The foot of a robot's lower arm is open on its outer side, for access to joint bolts and cables. Design the cover. Origin: the joint axis on the arm's back plane; Z runs up the arm, heights are outward.

- Arm: rounded foot of 120 mm radius; outer surface 89 mm high at the axis, rising to 93 mm at Z = 120 mm. The cover continues this surface.
- Recess for the cover: 4 mm below the surface; ±94 mm wide at the foot, narrowing to ±82 mm at its upper edge, Z = 120 mm. It runs round the foot's lower end to the back plane.
- Three posts with M5 threads, 10 mm deep: (±83, −15) at 53 mm height, and (0, 108) at 83 mm. Each of these seats is the bottom of a 15 mm bore in its post, open outward.
- Cables and their clamp inside reach 66 mm height.
- Welding spatter must not set it alight. Removed for service; screws must stay tight, 5 to 45 °C.
- 250 a year.

The surface curves in two directions and wraps round the foot, and the screw seats lie at two depths. Sheet cannot follow that cheaply, while a moulding gives skin and bosses in one shot. The mould is a real cost at 250 a year, but it serves for the life of the arm. PC-ABS of class V0 goes out by itself after a spatter hit.

The wall is 3.5 mm, in a recess 4 mm deep, and its side and top edges stand 0.5 mm clear of the arm. The skin stays well above the cables.

Three hollow bosses reach down from the skin to the posts. Each has a well for the screw head, wider towards the outside so that the mould's pin draws out. At the bottom is a 7 mm hole, 3 mm long, for a pressed-in steel sleeve. The screw then clamps steel against the post, and the plastic cannot creep and let it loosen.

The screws are M5 × 12 cap screws, which reach 8.5 mm into the posts. In the sleeve's 5.5 mm bore a screw can stand 0.25 mm off the middle, to suit the scatter of bosses and posts. The well is 9.6 mm wide at the bottom, so a button head of 9.5 mm would have only 0.05 mm all round and could jam against the plastic. The cap screw's 8.5 mm head has 0.55 mm.

The part in build123d (millimetres):

```python
"""Lower cover. The arm's back plane lies at Y = -137, and heights run from it toward -Y."""

import math
from bisect import bisect
from functools import cache
from itertools import accumulate
from types import SimpleNamespace as Sizes
from build123d import *

ARM_LENGTH = 630
DRAFT = 1.5
LIMITER = Sizes(d=7, length=3, head=9, thick=0.5, press=0.04)  # a steel sleeve in each screw hole of the moulded covers takes the screw's force
AXIS_3_FACE = -122
ARM_BACK = -137
ARM_FOOT_R = 120
ARM_HEAD_R = 93
COVER_WALL = 3.5
COVER_GAP = 0.5
ARM_ROWS = [(0, 120, -226, 4.6), (50, 113, -228, 4.3), (120, 104, -230, 4), (280, 98, -234, 3.6), (410, 94, -231, 3.5), (560, 92, -214, 3.4), (ARM_LENGTH, 93, -208, 3.2)]
LOWER_COVER = Sizes(outline=[(-90, -130, 4), (90, -130, 4), (90, -20, 4), (78, 116, 4), (-78, 116, 4), (-90, -20, 4)], screws=[(-83, -15, -190), (83, -15, -190), (0, 108, -220)],
                    window=[(0, 0, 78), (0, 46, 48)], seat=-155)
UPPER_COVER = Sizes(outline=[(-60, 566, 4), (60, 566, 4), (65, 660, 4), (65, 734, 4), (-65, 734, 4), (-65, 660, 4)], screws=[(-54, 671, -174), (54, 671, -174), (0, 574, -204)],
                    window=[(0, 629, 58), (0, 632, 57.5)], seat=-144)


def polar(radius, angle, u=0, v=0):
    return u + radius * math.cos(math.radians(angle)), v + radius * math.sin(math.radians(angle))


def corners(w, h, u=0, v=0):
    return [(u + a * w / 2, v + b * h / 2) for a, b in ((-1, -1), (1, -1), (1, 1), (-1, 1))]


def band(circles):
    """The outline that wraps circles (u, v, radius) anticlockwise; a negative radius rounds an inside corner."""
    pairs = list(zip(circles, [*circles[1:], circles[0]]))
    normals = [math.degrees(math.atan2(b[1] - a[1], b[0] - a[0]) - math.acos((a[2] - b[2]) / math.dist(a[:2], b[:2]))) for a, b in pairs]
    edges = []
    for k, ((u, v, r), b) in enumerate(pairs):
        start, end = normals[k - 1], normals[k]
        turn = (end - start) % 360 if r > 0 else -((start - end) % 360)
        edges.append(Edge.make_three_point_arc(*(polar(r, start + turn * f, u, v) for f in (0, 0.5, 1))))
        edges.append(Edge.make_line(polar(r, end, u, v), polar(b[2], end, *b[:2])))
    return Wire(edges)


def inset(circles, by):
    return [(u, v, r - by) for u, v, r in circles]


def oblong(w, h, r, u=0, v=0):
    return [(a, b, r) for a, b in corners(w - 2 * r, h - 2 * r, u, v)]


def polygon(points, on=Plane.XY):
    return on * Face(Wire.make_polygon(points))


def side(y):
    """The plane at y, with u along X and v along Z; it faces -Y."""
    return Plane.XZ.offset(-y)


def skin(rows, plane):
    """A solid through rows (level, circles, blend): straight from row to row, rounded over the blend's length at each."""
    def between(a, b, f):
        return a[0] + (b[0] - a[0]) * f, [tuple(p + (q - p) * f for p, q in zip(c, d)) for c, d in zip(a[1], b[1])]

    def step(a, b):
        return math.hypot(b[0] - a[0], max(math.dist(c[:2], d[:2]) + abs(c[2] - d[2]) for c, d in zip(a[1], b[1])))

    runs, last = [], rows[0]
    for a, b, c in zip(rows, rows[1:], rows[2:]):
        start, end = between(b, a, b[2] / step(a, b)), between(b, c, b[2] / step(b, c))
        runs.append([last, start])
        if b[2]:
            runs.append([between(between(start, b, f), between(b, end, f), f) for f in (0, 0.25, 0.5, 0.75, 1)])
        last = end
    runs.append([last, rows[-1]])
    wires = [[plane(row[0]) * band(row[1]) for row in run] for run in runs]
    faces = [face for run in wires for face in Shell.make_loft(run, ruled=len(run) == 2).faces()]
    return Solid(Shell([Face(wires[0][0]), *faces, Face(wires[-1][-1])])).fix()


def drafted(circles, plane, start, end, angle=DRAFT):
    """A prism that narrows from start to end."""
    return skin([(start, circles, 0), (end, inset(circles, abs(end - start) * math.tan(math.radians(angle))), 0)], plane)


def arch(half, high, full):
    """Half a superellipse from (half, 0) over (0, high), leaning in by the draft."""
    lean = min(math.tan(math.radians(DRAFT)) * abs(high), 0.6 * half)
    turns = [k * math.pi / 400 for k in range(401)]
    rise = [math.sin(t) ** (2 / full) if 0 < k < 400 else 0 for k, t in enumerate(turns)]
    fine = [Vector((half - lean * r) * math.copysign(abs(math.cos(t)) ** (2 / full), math.cos(t)), high * r) for t, r in zip(turns, rise)]
    run = [0, *accumulate((b - a).length for a, b in zip(fine, fine[1:]))]
    spots = [(bisect(run, s := run[-1] * k / 12) - 1, s) for k in range(1, 12)]
    points = [fine[0], *(fine[i] + (fine[i + 1] - fine[i]) * ((s - run[i]) / (run[i + 1] - run[i])) for i, s in spots), fine[-1]]
    ways = [Vector(-lean, way * high).normalized() * (run[-1] / 12) for way in (1, -1)]
    return Edge.make_spline(points, ways, parameters=list(range(13)), scale=False)


def even(rows, count):
    """Rows at even steps, on curves that pass through the given ones and never overshoot them."""
    steps = [math.dist(a[:3], b[:3]) for a, b in zip(rows, rows[1:])]
    rates = [[(v - u) / h for u, v in zip(a, b)] for a, b, h in zip(rows, rows[1:], steps)]
    slopes = [rates[0], *([2 * p * q / (p + q) if p * q > 0 else 0 for p, q in zip(a, b)] for a, b in zip(rates, rates[1:])), rates[-1]]
    out = []
    for i in range(count):
        s, k = i * sum(steps) / (count - 1), 0
        while k < len(steps) - 1 and s > steps[k]:
            s, k = s - steps[k], k + 1
        t, h = s / steps[k], steps[k]
        out.append([(1 + 2 * t) * (1 - t) ** 2 * a + t * (1 - t) ** 2 * h * p + t * t * (3 - 2 * t) * b + t * t * (t - 1) * h * q for a, b, p, q in zip(rows[k], rows[k + 1], slopes[k], slopes[k + 1])])
    return out


def broken(points):
    """The corners of a half section (radius, z); a third number chamfers that corner."""
    out = []
    for a, b, c in zip([points[-1], *points], points, [*points[1:], points[0]]):
        out += [tuple(p + (q - p) * b[2] / math.dist(b[:2], n[:2]) for p, q in zip(b[:2], n[:2])) for n in (a, c)] if len(b) > 2 else [b]
    return out


def half_section(points):
    return polygon(broken(points), Plane.XZ)


def spun(points, at=Location()):
    """A half section turned about the Z axis of a place."""
    return at * Solid.revolve(half_section(points), 360, Axis.Z)


def cut(*solids):
    add(list(solids), mode=Mode.SUBTRACT, clean=False)


def along(axis, at=(0, 0, 0), x=None):
    """A place whose Z lies along axis."""
    return Location(Plane(at, x_dir=x or ((0, 1, 0) if abs(axis[0]) > 0.9 else (1, 0, 0)), z_dir=axis))


Y = (0, 1, 0)
BACK_Y = (0, -1, 0)


@cache
def arm_skin(wall=0, floor=0):
    """The lower arm's outside, or what lies a wall inside it; floor moves its flat side. The sections lean toward the middle, for draft at the ends."""
    def end(centre, radius, sign, face, full):
        return [(centre + sign * (radius - wall) * math.sqrt(1 - f * f), (radius - wall) * f, (ARM_BACK - face - wall - floor) * f ** 0.62, 2.4 + (full - 2.4) * f) for f in (0.12, 0.22, 0.35, 0.5, 0.65, 0.8, 0.92)]

    rows = [*end(0, ARM_FOOT_R, -1, *ARM_ROWS[0][2:]), *((z, half - wall, ARM_BACK - face - wall - floor, full) for z, half, face, full in ARM_ROWS), *end(ARM_LENGTH, ARM_HEAD_R, 1, *ARM_ROWS[-1][2:])[::-1]]
    return Solid.make_loft([Pos(0, ARM_BACK - floor, z) * Rot((z - 300) / 200, 0, 0) * Wire([arch(half, -deep, full), Edge.make_line((-half, 0), (half, 0))]) for z, half, deep, full in even(rows, 40)])


def cover_zone(cover, by):
    return skin([(-120, inset(cover.outline, by + 1), 0), (-240, inset(cover.outline, by - 1.5), 0)], side)


def cover_room(cover):
    """What lies inside a cover, between its screw bosses."""
    return arm_skin(COVER_WALL, -1) - [spun([(0, -y), (6.5, -y), (7.5, 60 - y), (0, 60 - y)], along(BACK_Y, (x, 0, z))) for x, z, y in cover.screws]


def cover_pins(cover):
    """The screw holes, with their wells for the 8.5 mm heads of M5 cap screws."""
    return [spun([(0, 0), (LIMITER.d / 2, 0), (LIMITER.d / 2, LIMITER.length), (4.8, LIMITER.length), (5.4, 50), (0, 50)], along(BACK_Y, (x, y, z))) for x, z, y in cover.screws]


def cover_lip():
    """The upper cover reaches over the arm's head."""
    r = ARM_HEAD_R
    return [spun([(r - 3, AXIS_3_FACE - 2), (r - 0.8, AXIS_3_FACE - 2), (r - 0.5, ARM_BACK), (r - 3.3, ARM_BACK)], along(Y, (0, 0, ARM_LENGTH))) & drafted(oblong(132, 60, 2, 0, ARM_LENGTH + 80), side, -140, -115)]


cover = LOWER_COVER

with BuildPart() as shell:
    add(arm_skin() & cover_zone(cover, COVER_GAP))
    cut(cover_room(cover))
    if cover is UPPER_COVER:
        add(cover_lip(), clean=False)
    cut(*cover_pins(cover))

result = shell.part
```
